Design the outer body of a benchtop centrifuge, 20,000 a year, wiped with ethanol and at most 270 x 250 mm on the bench. From the rotor axis (x rearward) and the bench (z = 0), it stands on a steel floor whose top is at z = 13.5, held by 3.5 mm tapping screws at (-48, ±96) and (70, ±77); the bowl's rim, 146.4 mm across, rises through it to z = 65.4 with a 2 mm sealing cord round it, lying on a ledge at z = 61.5; the lid comes to rest at z = 66 with up to 50 N pressing on its top, must leave a gap for exhaust air, and sends a 10 x 2 mm striker down at (-83, 0); and a 6 mm hinge pin crosses at x = 97.5, z = 55. Below the pin a separate cover with the mains sockets closes the back, up to z = 54.8. The front carries a 44 x 13 mm display window and seven keys, three in a row 12 mm apart and a pair, one above the other, 28 mm to each side, on a board 7 mm behind the face held by four 2.2 mm screws; a clear foil glued to the face covers window and keys.

One injection moulding in flame-retardant PC-ABS forms skin, deck and key panel, with 2.5 mm walls and draft. The panel leans back 18° to face the user. Its window and key holes run level through it, so one slide pulled forward forms them all.

Under the deck a collar with a 149.6 mm bore surrounds the bowl's rim. The gap of 1.6 mm squeezes the 2 mm cord by a fifth, and a lead-in guides it.

The striker gets a slot of 13 x 5 mm. A kerb 2.4 mm high round it stops liquid on the deck from running into the lock. The lid rests on two pads, 0.6 mm high, at (-80, ±30), and air leaves through the gap they keep.

Four bosses stand on the steel floor, each with a tapered pilot hole and a thin rib to the wall. The display's four holes are drilled after moulding, 1.8 mm wide. At the rear the body swells over the hinge pin, with a notch 72.5 mm wide for the lid's arms.

The model, in CadQuery:

```python
"""Housing."""

from math import comb, cos, hypot, radians, sin, tan
import cadquery as cq

CROWN = [(9.5, -131, 121, 113), (45, -129, 113, 111.5), (74, -104, 123, 106.5), (114, -85, 99, 87.5), (126, -36, 44, 38), (126, 4, 4, 0)]
SEAM = [(-104, 98, 30), (-79.5, 52, 43), (-55, 30, 72), (0, 30, 90)]  # Bezier points x, z and the angle of the normal
SEAM_GAP, WALL, DRAFT, SHUT_OFF, RIM_Z = 1.2, 2.5, 1, 3, CROWN[0][0]
REAR_X = 86
DECK_Z, DECK_R, DECK_REAR_X, WELL_R = 65.4, 96.5, 67, 91.5  # deck under the lid
LOCK_SLOT, KERB_T, KERB_H = (13, 5), 1.5, 2.4  # a kerb keeps spills out of the striker's slot
LINER_Z, LID_PADS = 66, [(-80, 30), (-80, -30)]  # the lid shuts on two pads, and the cooling air leaves through the gap
HOUSING_SCREWS = [(x, s * y) for x, y in ((-48, 96), (70, 77)) for s in (1, -1)]
HINGE_X = 97.5
HINGE_Z = 55
PIN_D = 6
BULGE_W, BULGE_TIP, SPLIT_GAP = 86, 106, 0.4
NOTCH_X = 79
NOTCH_W = 72.5
PANEL_TILT, PANEL_FOOT = 18, -27
PANEL = cq.Plane((-112.5, 0, 46), (0, -1, 0), (-cos(radians(PANEL_TILT)), 0, sin(radians(PANEL_TILT))))
LCD_V = 7
WINDOW = (44, 13)
KEYS = [(12, -12), (0, -12), (-12, -12), (-28, -7), (-28, -17), (28, -7), (28, -17)]  # start, open, short, time, speed
KEY_HOLE = 9.6
DISPLAY_DEPTH = 7
DISPLAY_PILOT = (1.8, 5.5)
DISPLAY_SCREWS = [(s * u, v) for u, v in ((30, 6), (19.5, -19)) for s in (1, -1)]
BASE_Z = RIM_Z
BASE_T = 4
BASE_TOP = BASE_Z + BASE_T
SEAL, SEAL_GAP, SEAL_Z, GLAND_H = (146, 2), 1.6, 61.5, 2.6
RIM_R = (sum(SEAL) - SEAL_GAP) / 2
LOCK_X = -83
SLOPE = tan(radians(DRAFT))
BULGE_FOOT_W = BULGE_W + 2 * HINGE_Z * tan(radians(SHUT_OFF))


def ring_of(radius, count, start):
    return [(radius * cos(a), radius * sin(a)) for k in range(count) for a in [radians(start + 360 * k / count)]]


def turned(points):
    """A half section of (radius, z) points, revolved about z."""
    return cq.Workplane("XZ").polyline(points).close().revolve(360, (0, 0, 0), (0, 1, 0))


def cone(bottom_r, top_r, height, x, y, z):
    """An upright cone that stands on this point."""
    return cq.Workplane(obj=cq.Solid.makeCone(bottom_r, top_r, height, cq.Vector(x, y, z)))


def rounded(workplane, width, height, r):
    """The outline of a rectangle with round corners."""
    return workplane.rect(width - 2 * r, height - 2 * r).offset2D(r)


def web(profile, y, width, widest, draft=DRAFT):
    """An upright wall with this side view, drafted up and down from the height where it is widest."""
    section = [(y + s * (width / 2 - tan(radians(draft)) * abs(h)), widest + s * h) for s in (1, -1) for h in (-70, 0, 70)]
    return profile.extrude(width, both=True).intersect(
        cq.Workplane("YZ").polyline(section).close().extrude(150, both=True)
    )


def drilled(d, depth):
    """The room that a twist drill leaves over z = 0."""
    return turned([(0, 0), (0, depth + 0.3 * d), (d / 2, depth), (d / 2, 0)])


def crown(t):
    return [sum(comb(5, k) * t**k * (1 - t) ** (5 - k) * row[i] for k, row in enumerate(CROWN)) for i in range(4)]


def oval(x, z, half_length, half_width):
    """A level, smooth oval about this point of the middle plane."""
    points = [cq.Vector(x + u * half_length, v * half_width, z) for u, v in ring_of(1, 16, 0)]
    return cq.Wire.assembleEdges([cq.Edge.makeSpline(points, periodic=True, parameters=list(range(17)))])


def dome(inset):
    """The smooth body that housing and lid share, this far under its skin."""
    sections = []
    for t in [k / 12 for k in range(-1, 12)]:
        z, front, rear, half = crown(t)
        rise, *runs = [abs(b - a) for a, b in zip(crown(t), crown(t + 0.001))]
        drop = inset * runs[2] / hypot(rise, runs[2])
        a, b, c = [(inset * hypot(rise, run) - drop * run) / rise for run in runs]
        sections.append(oval((front + a + rear - b) / 2, z - drop, (rear - b - front - a) / 2, half - c))
    sections.append(oval(CROWN[-1][1], CROWN[-1][0] - inset, 0.02, 0.02))  # the tip, far above the seam
    return cq.Workplane(obj=cq.Solid.makeLoft(sections))


def under_seam(lift):
    """All that lies under the lid's seam, shifted by lift."""
    points = [(x + lift * cos(radians(a)), z + lift * sin(radians(a))) for x, z, a in SEAM]
    return (
        cq.Workplane("XZ")
        .bezier(points)
        .polyline([(200, points[-1][1]), (200, -50), (-200, -50), (-200, points[0][1])], includeCurrent=True)
        .close()
        .extrude(200, both=True)
    )


def before_rear(x, low):
    """All that lies above this height and in front of the drafted rear plane, which is at x on the rim."""
    corners = [(-200, low), (x - SLOPE * (low - RIM_Z), low), (x - SLOPE * (200 - RIM_Z), 200), (-200, 200)]
    return cq.Workplane("XZ").polyline(corners).close().extrude(200, both=True)


def housing_form(inset):
    """The housing as a solid, this far under its skin. Inner forms run out through the bottom and the rear opening."""
    top, split_z = DECK_Z - inset, HINGE_Z + SPLIT_GAP / 2
    drum = cone(DECK_R - inset, DECK_R - inset - 2 * SLOPE * (top - 20), top - 20, 0, 0, 20)
    drum = drum.intersect(before_rear(DECK_REAR_X + 1 - inset, 0))

    rear = [(BULGE_TIP - inset, 0), (50, 0)] if inset else [(REAR_X + 0.6, split_z), (REAR_X, RIM_Z), (50, RIM_Z)]
    bulge = (
        cq.Workplane("XZ")
        .bezier([(HINGE_X - 4, top), (HINGE_X + 3 - 0.6 * inset, top), (BULGE_TIP - 1.2 - inset, 61 - 0.5 * inset), (BULGE_TIP - inset, split_z)])
        .polyline([*rear, (50, top)], includeCurrent=True)
        .close()
    )

    # flat for the keys, over a sill that drains
    foot = PANEL_FOOT - 0.6 * inset
    flat = (
        cq.Workplane(cq.Plane(PANEL.origin, PANEL.yDir, PANEL.xDir))
        .polyline([(foot, -inset), (45, -inset), (45, 30), (foot - 17, 30)])
        .close()
        .extrude(60, both=True)
    )
    # well for the lid's flange
    well = cone(WELL_R + inset, WELL_R + inset + 1, 20, 0, 0, top).rotate((0, 0, 0), (0, 0, 1), 90)

    return (
        dome(inset)
        .intersect(under_seam(-SEAM_GAP / 2 - inset))
        .intersect(before_rear(REAR_X - inset, RIM_Z - inset))
        .cut(flat)
        .cut(well)
        .union(drum)
        .union(web(bulge, 0, BULGE_FOOT_W - 2 * inset, 0, SHUT_OFF))
    )


def panel_holes():
    """Window and key holes, wide enough for the foil to flex. They run level through the leaning panel; up and down keys share a slot."""
    outlines = [rounded(cq.Workplane(PANEL).center(0, LCD_V), *WINDOW, 1.5).val()]
    for column in sorted({u for u, _ in KEYS}):
        rows = [v for u, v in KEYS if u == column]
        slot = (
            cq.Workplane(PANEL)
            .center(column, sum(rows) / len(rows) - 0.4)
            .slot2D(max(rows) - min(rows) + 0.8 + KEY_HOLE, KEY_HOLE, 90)
        )
        outlines.append(slot.val())
    reach = WALL + 0.5
    return cq.Workplane().newObject([
        cq.Solid.extrudeLinear(wire, [], cq.Vector(2 * reach, 0, 0)).moved(cq.Location((-reach, 0, 0)))
        for wire in outlines
    ])


def pin_room(d, length):
    return cq.Workplane("XZ", origin=(HINGE_X, length / 2, HINGE_Z)).circle(d / 2).extrude(length)


def housing_moulding():
    inner = cq.Workplane()  # bosses
    for x, y in HOUSING_SCREWS:
        rib = (
            cq.Workplane(cq.Plane((x, y, BASE_TOP + 1), (x, y, 0), (0, 0, 1)))
            .rect(12, 1.1, centered=(False, True))
            .extrude(28, taper=-0.6)
        )
        inner = inner.union(cone(3.5, 3.9, 30, x, y, BASE_TOP)).union(rib)
    for u, v in DISPLAY_SCREWS:
        side = [PANEL.toWorldCoords((u, v + a, b)) for a, b in ((-2.5, -1), (-2.5, -DISPLAY_DEPTH), (2.5, -DISPLAY_DEPTH), (20.5, -1))]
        profile = cq.Workplane("XZ", origin=(0, -u, 0)).polyline([(p.x, p.z) for p in side]).close()
        inner = inner.union(web(profile, -u, 4.8, side[-1].z))
    inner = inner.intersect(housing_form(WALL / 2))

    housing = housing_form(0).cut(housing_form(WALL)).union(inner)
    for x, y in HOUSING_SCREWS:
        housing = housing.cut(cone(1.45, 1.3, 20 if x < 0 else 13.5, x, y, BASE_TOP))

    gland, ceiling, low = RIM_R + SEAL_GAP, SEAL_Z + GLAND_H, SEAL_Z - 0.5  # collar round the bowl's rim, with a lead-in for the seal
    housing = housing.union(cone(gland + 1.55, gland + 1.6, WALL, 0, 0, low))
    housing = housing.cut(turned([(0, low), (gland + 0.5, low), (gland, low + 0.9), (gland, ceiling), (RIM_R + 0.4, ceiling), (RIM_R + 0.4, LINER_Z), (0, LINER_Z)]))

    def lock_outline(margin):
        deck = cq.Workplane("XY", origin=(LOCK_X, 0, DECK_Z))
        return rounded(deck, LOCK_SLOT[0] + 2 * margin, LOCK_SLOT[1] + 2 * margin, 1.5 + margin)

    housing = (
        housing.union(lock_outline(KERB_T).extrude(KERB_H, taper=2))
        .cut(lock_outline(0).extrude(KERB_H, taper=-2))
        .cut(lock_outline(0).extrude(-WALL))
    )
    for x, y in LID_PADS:
        housing = housing.union(cone(3.3, 3, LINER_Z - DECK_Z, x, y, DECK_Z))

    notch = cq.Workplane("XY", origin=(NOTCH_X, 0, HINGE_Z)).box(40, NOTCH_W, 20, centered=(False, True, False))
    return housing.cut(notch).cut(pin_room(PIN_D + 0.6, 100)).cut(panel_holes())


pilot = drilled(*DISPLAY_PILOT).val()
pilots = (
    cq.Workplane(PANEL)
    .workplane(offset=-DISPLAY_DEPTH)
    .pushPoints(DISPLAY_SCREWS)
    .eachpoint(lambda loc: pilot.moved(loc), True)
)

result = housing_moulding().cut(pilots)
```
